- Links the yaw motor of a camera gimbal to its roll motor.
- Datum: camera centre; x is the line of sight, z is up.
- Yaw motor: turning face at z 64, facing down, axis on z.
- Roll motor: fixed face at x -69, facing back, axis on x.
- Both are 35 mm across, with four M2.5 threads on a 19 mm circle and a 6 mm hollow shaft. A lead enters the roll motor's shaft from behind, through a bush for an 8 mm hole.
- The camera's frame, with its screw heads, sweeps a radius of 55 mm round the roll axis.
- That frame carries a 3 mm pin, 20 mm from the roll axis and level with it at rest, reaching back to x -73.5. The part must stop it just beyond 45 degrees each way.
- A fixed hexagon post, 5.5 mm across flats, hangs beside the yaw motor down to z 60. It stands 26 mm in front of the yaw axis when the camera looks straight ahead. The part must meet it beyond 150 degrees of yaw each way, to spare the leads.
- Another lead, 2 mm thick, runs from the yaw motor's shaft to the roll motor.
- Load under 0.5 kg; outdoors; 100 a year.

Two motor faces must stand square to each other, so I mill the part in one piece from 6061-T6. It is an L with limbs of 14 x 7 mm and a 12 mm inside corner radius. The upper limb's underside, at z 57, clears the camera's frame by 2 mm. Its sides meet the yaw post at about 157 degrees, past the range of 150.

Each motor gets a pad 24 mm wide, with four 2.9 mm holes and an 8 mm hole on the axis; the one at the roll motor takes the bush.

The roll pad is also the stop. The pin meets its side at about 47.5 degrees, just past the range. For this the pad is 32 mm tall. The corners of a 24 mm square would lie only 17 mm from the axis, and the pin's inner edge passes at 18.5, so it would slip by.

An open groove, 4 mm wide and 3.5 deep, runs along the backs of both limbs. The lead between the motors is laid in from outside, so the limbs need no long drilled ways.

The part in FreeCAD (millimetres):

```python
"""Yaw arm."""

import math
import FreeCAD as App
import Part
from FreeCAD import Vector

CLEAR = {2.5: 2.9, 3: 3.4, 4: 4.5}  # clearance holes
BALL_FLAT = 30
DRIVE_H = 16
DRIVE_PCD = 19
BUSH_HOLE = 8
LIMB_T, LIMB_W, DRIVE_PAD, ROLL_PAD_L = 7, 14, 24, 32
GROOVE_W = 4
GROOVE_DEEP = 3.5
YAW_ARM_CORNER = 12
YOKE_IN = BALL_FLAT + DRIVE_H  # from the camera's centre to the inside of the camera's frame
ROLL_BACK = YOKE_IN + LIMB_T + DRIVE_H
YAW_ARM_Z = 57
YAW_DRIVE_Z = YAW_ARM_Z + LIMB_T
FLIP = App.Placement(Vector(0, 0, 0), App.Rotation(Vector(1, 0, 0), 180))
ALONG_X = App.Rotation(Vector(0, 1, 0), 90)


def polar(radius, angle):
    return radius * math.cos(math.radians(angle)), radius * math.sin(math.radians(angle))


def circle_of(diameter, count=4, first=45):
    return [polar(diameter / 2, first + 360 * k / count) for k in range(count)]


YAW_DRIVE = App.Placement(Vector(0, 0, YAW_DRIVE_Z + DRIVE_H), App.Rotation()) * FLIP
ROLL_DRIVE = App.Placement(Vector(-ROLL_BACK, 0, 0), ALONG_X)
DRIVE_HOLES = circle_of(DRIVE_PCD)


def bar(corner_points, radius, thickness, width):
    """A band along a line of corners: level to the corner, then down."""
    (start, _), (back, top), (_, end) = corner_points
    cx, cz = back + radius, top - radius  # the bend's centre
    outer, inner = radius + thickness / 2, radius - thickness / 2

    def at(x, z):
        return Vector(x, -width / 2, z)

    def on_bend(r, angle):
        x, z = polar(r, angle)
        return at(cx + x, cz + z)

    edges = [
        Part.LineSegment(at(start, cz + outer), at(cx, cz + outer)),
        Part.Arc(at(cx, cz + outer), on_bend(outer, 135), at(cx - outer, cz)),
        Part.LineSegment(at(cx - outer, cz), at(cx - outer, end)),
        Part.LineSegment(at(cx - outer, end), at(cx - inner, end)),
        Part.LineSegment(at(cx - inner, end), at(cx - inner, cz)),
        Part.Arc(at(cx - inner, cz), on_bend(inner, 135), at(cx, cz + inner)),
        Part.LineSegment(at(cx, cz + inner), at(start, cz + inner)),
        Part.LineSegment(at(start, cz + inner), at(start, cz + outer)),
    ]
    face = Part.Face(Part.Wire([e.toShape() for e in edges]))
    return face.extrude(Vector(0, width, 0))


def drive_seat():
    """What is cut from a pad behind a motor's face at z = 0: the way for a plug, and four holes."""
    bush = Part.makeCylinder(BUSH_HOLE / 2, LIMB_T, Vector(0, 0, -LIMB_T))
    holes = [Part.makeCylinder(CLEAR[2.5] / 2, LIMB_T, Vector(x, y, -LIMB_T)) for x, y in DRIVE_HOLES]
    return bush.multiFuse(holes)


ARM_TOP = YAW_ARM_Z + LIMB_T
ARM_BACK = ROLL_BACK + LIMB_T
ARM_SEATS = [YAW_DRIVE * App.Placement(Vector(0, 0, DRIVE_H), App.Rotation()) * FLIP, ROLL_DRIVE]
ARM_PADS = [((0, ARM_TOP - LIMB_T / 2), (DRIVE_PAD, LIMB_T)), ((LIMB_T / 2 - ARM_BACK, 0), (LIMB_T, ROLL_PAD_L))]  # middle and size; the second one stops the roll
ARM_GROOVE = [(DRIVE_PAD, ARM_TOP), (-ARM_BACK, ARM_TOP), (-ARM_BACK, -DRIVE_PAD)]

(_, top), (back, _) = (middle for middle, _ in ARM_PADS)
arm = bar([(0, top), (back, top), (back, 0)], YAW_ARM_CORNER + LIMB_T / 2, LIMB_T, LIMB_W)
pads = [
    Part.makeBox(long, DRIVE_PAD, high, Vector(x - long / 2, -DRIVE_PAD / 2, z - high / 2))
    for (x, z), (long, high) in ARM_PADS
]
arm = arm.multiFuse(pads).removeSplitter()
arm = arm.cut(bar(ARM_GROOVE, YAW_ARM_CORNER + LIMB_T, 2 * GROOVE_DEEP, GROOVE_W))
for seat in ARM_SEATS:
    arm = arm.cut(drive_seat().transformed(seat.toMatrix()))

result = arm.removeSplitter()
Part.show(result)
```
